- A post on the back-of-hand frame of a finger prosthesis; one finger swivels on it from side to side.
- Datum: top face of the frame, on the swivel axis.
- Frame: anodised 6061 sheet with a 7.00 mm bore. A 10 mm spot face underneath leaves it 2.4 mm thick. Below lie 3 mm of foam, then skin.
- Swivelling stack: from 0 to 5.0 mm above the datum, in acetal washers bored 6.6 mm, which close slightly when pressed in. It needs about 0.1 mm of end float.
- On top: a cap 2 mm thick, held by an M3 × 8 screw.
- Load: a tipping moment of 4.6 N m in a hard grip.
- Sweat and soapy water.
- Yearly need: 300.

The post must carry 4.6 N m and set the swivel's end float without any adjustment.

It is turned from 6061-T6, the frame's own alloy, so wet contact between the two makes no galvanic pair, and then anodised. It presses up through the frame on a 7.03 mm seat until a 9 mm flange stops on the spot face. The flange is 0.7 mm thick and sinks into the foam. Since it lies below, an upward pull from the finger only seats it harder against the frame.

The journal is 6.46 mm, which runs free in the washers. Its end stands 5.12 mm above the frame. The cap clamps on that end and not on the stack, which leaves 0.12 mm of float.

The M3 thread runs right through. Around it the journal has a section modulus of 25 mm³, so 4.6 N m gives about 185 MPa, within the alloy's yield. Small lead-ins start the press fit and guide the washers on.

The part in FreeCAD (millimetres):

```python
"""Knuckle base. A post for the bracket, of the frame's own alloy, pressed up through the frame as far as its flange, wet with sealant.
z = 0 is the spot face that the flange stops on, 2.4 mm below the top face of the frame; z points up, away from the skin."""

import FreeCAD as App
import Part
from FreeCAD import Vector

PRESS = 0.03
M3 = 3.0
LEAD_IN = 0.2
SHEET = 2.5
FRAME_LOW = 13.5
FRAME_TOP = FRAME_LOW + SHEET
SWIVEL = 6.5
SWIVEL_PLAY = 0.04
SWIVEL_FLOAT = 0.12
BASE_SEAT, BASE_FLANGE, BASE_FLANGE_THICK = 7, 9, 0.7
SEAT_THICK = 2.4
BASE_LOW = FRAME_TOP - SEAT_THICK
THRUST = 1
PLATE_THICK = 3
PLATE_LOW = FRAME_TOP + THRUST
PLATE_TOP = PLATE_LOW + PLATE_THICK


def turned(*corners):
    """A round piece from its section, as (diameter, z) counterclockwise."""
    points = [Vector(d / 2, 0, z) for d, z in corners]
    face = Part.Face(Part.makePolygon(points + points[:1]))
    return face.revolve(Vector(0, 0, 0), Vector(0, 0, 1), 360)


BASE_HIGH = PLATE_TOP + THRUST + SWIVEL_FLOAT - BASE_LOW


def base_section():
    seat, journal, low = BASE_SEAT + PRESS, SWIVEL - SWIVEL_PLAY, -BASE_FLANGE_THICK
    return [(BASE_FLANGE, low), (BASE_FLANGE, 0), (seat, 0), (seat, SEAT_THICK - 1.5 * LEAD_IN), (seat - LEAD_IN, SEAT_THICK - LEAD_IN / 2), (journal, SEAT_THICK - LEAD_IN / 2),
            (journal, BASE_HIGH - LEAD_IN), (journal - 2 * LEAD_IN, BASE_HIGH)]


result = turned((M3, -BASE_FLANGE_THICK), *base_section(), (M3, BASE_HIGH))
Part.show(result)
```
